Design the end wall of the box-shaped cover between frame and tyres at the robot's rear right; the same part, turned half round, serves the front left. Use x from the robot's middle, heights from the floor, and depth inward from the wall's inner face.

- The frame's side face is at x = 270, with M6 threads at heights 165 and 505, 18 mm deep.
- The removable side cover lies with its inner face at x = 415 up to height 398, then slopes in to a top outer edge at x = 362, height 490. Its M8 screws come in at heights 228, 290 and 338, also 18 mm deep, and are undone at every service of the drives.
- The tyre's inner face is at x = 437; the wing's underside is at 520.

The cover weighs about 2 kg. Expect mud, spray and stones. 120 a year.

Light loads and wet surroundings suit painted 2.28 mm 5052, laser-cut and bent. The wall spans the 145 mm from frame to side cover and has a 32 mm lip along each of these edges, both turned inward, which puts the screws 18 mm deep as required.

The inner lip lies on the frame and runs the whole height, from 156 to 517, with 6.6 mm holes for the two M6 screws. The outer lip ends at x = 415, flush against the cover, and 22 mm short of the tyre. It runs only from 214 to 390, since above that the cover slopes away.

The cover's screws are undone often, and 2.28 mm of aluminium would not hold an M8 thread. The outer lip therefore has three 10.5 mm holes for clinch nuts. The upper outline follows the cover's slope, and the lower outer corner is rounded to 52 mm.

The part in build123d (millimetres):

```python
"""Right shield."""

from build123d import *

COVER = 2.28
PLATE = 4.76
BEND_R = 2.5
BEND = BEND_R + COVER
EDGE_BREAK = 0.3
CLEAR = {3: 3.4, 4: 4.5, 5: 5.5, 6: 6.6, 8: 9, 10: 11}
CLINCH = {4: (5.4, 7.9, 2), 5: (6.4, 8.7, 2), 6: (8.7, 11, 4), 8: (10.5, 12.7, 5.5)}  # hole, body, height
DECK_Z = 550
UNDER_DECK = DECK_Z - PLATE
BAR = 20
TUBE = 40
FRAME_X, FRAME_LOW, FRAME_TOP = 270, 145, UNDER_DECK - BAR
LOW_Z = FRAME_LOW + TUBE / 2
TOP_Z = FRAME_TOP - TUBE / 2
SHIELD_Y, SHIELD_X, SHIELD_LOW, SHIELD_KNEE, SHIELD_PEAK, SHIELD_LIP = 440, 415, 156, 398, (362, 490), 32
SHIELD_BOLT_ZS = (228, 290, 338)
SHIELD_BOLT_Y = 422
RIGHT = (1, 0, 0)
LEFT = (-1, 0, 0)
AHEAD = (0, 1, 0)


def facing(way, x=0, y=0, z=0):
    """A place whose z axis points that way."""
    return Location(Plane((x, y, z), x_dir=AHEAD if way[0] else RIGHT, z_dir=way))


def outline(plane, points):
    """A polygon; a third figure rounds that corner, or chamfers it if negative."""
    with BuildSketch(plane) as sketch:
        Polygon(*[p[:2] for p in points], align=None)
        for u, v, size in (p for p in points if len(p) > 2):
            corner = sketch.vertices().sort_by_distance((u, v, 0))[0]
            fillet(corner, size) if size > 0 else chamfer(corner, -size)
    return sketch.sketch


def section(*points):
    """Half the section of a round piece, as (diameter, z, corner)."""
    return outline(Plane.XZ, [(d / 2, *rest) for d, *rest in points])


def folded(plane, points, gauge=COVER, radius=BEND_R):
    """The section of a bent sheet that lies to the left of a line of points; a third figure is that bend's inside radius."""
    ways = [(Vector(*b[:2]) - Vector(*a[:2])).normalized() for a, b in zip(points, points[1:])]
    near, far = [], []
    for p, before, after in zip(points, [ways[0], *ways], [*ways, ways[-1]]):
        shift = Vector(0, 0, gauge).cross(before + after) / (1 + before.dot(after))
        turn, inside = before.cross(after).Z, p[2] if len(p) > 2 else radius
        radii = [(), ()] if abs(turn) < 1e-6 else [(inside + gauge,), (inside,)][:: 1 if turn > 0 else -1]
        near.append((*p[:2], *radii[0]))
        far.append((p[0] + shift.X, p[1] + shift.Y, *radii[1]))
    return outline(plane, near + far[::-1])


def cut_edges(cover, gauge=COVER):
    """The rims of a sheet's outline and openings, on both its faces; round holes lie under heads and are left out."""
    normals = {}
    for face in cover.faces():
        for edge in face.edges():
            normals.setdefault(edge, []).append(face.normal_at(edge @ 0.5))
    return ShapeList(edge for edge, pair in normals.items() if pair[0].dot(pair[-1]) < 0.5 and edge.length > 1.2 * gauge and not edge.is_closed)


class Drilled(BasePartObject):
    """A hole into the face at each place; a blind one ends in the drill's point."""

    def __init__(self, d, depth, blind=False):
        tip = depth + (0.3 * d if blind else 0)
        super().__init__(Solid.revolve(section((0, 1), (d, 1), (d, -depth), (0, -tip)).face(), 360, Axis.Z), mode=Mode.SUBTRACT)


side = 1

lip_low, lip_top = SHIELD_BOLT_ZS[0] - 14, SHIELD_KNEE - 8
inner, outer = FRAME_X + BEND, SHIELD_X - BEND
with BuildPart() as shield:
    extrude(outline(Plane.XZ, [(inner, SHIELD_LOW), (outer, SHIELD_LOW, 52), (outer, SHIELD_KNEE + 8), (*SHIELD_PEAK, 5), (330, SHIELD_PEAK[1]), (330, TOP_Z + 12), (inner, TOP_Z + 12)]), COVER)
    extrude(folded(Plane.XY.offset(SHIELD_LOW), [(FRAME_X, SHIELD_LIP), (FRAME_X, -COVER), (inner + 5, -COVER)]), TOP_Z + 12 - SHIELD_LOW)
    extrude(folded(Plane.XY.offset(lip_low), [(outer - 5, -COVER), (SHIELD_X, -COVER), (SHIELD_X, SHIELD_LIP)]), lip_top - lip_low)
    with Locations(*[facing(LEFT, FRAME_X, SHIELD_Y - SHIELD_BOLT_Y, z) for z in (LOW_Z, TOP_Z)]):
        Drilled(CLEAR[6], COVER)
    with Locations(*[facing(RIGHT, SHIELD_X, SHIELD_Y - SHIELD_BOLT_Y, z) for z in SHIELD_BOLT_ZS]):
        Drilled(CLINCH[8][0], COVER)
    chamfer([edge for edge in cut_edges(shield.part) if round(edge.center().Z) not in (lip_low, lip_top)], EDGE_BREAK)  # the outer lip's ends are drawn square
    if side < 0:
        mirror(about=Plane.YZ, mode=Mode.REPLACE)

result = shield.part
```
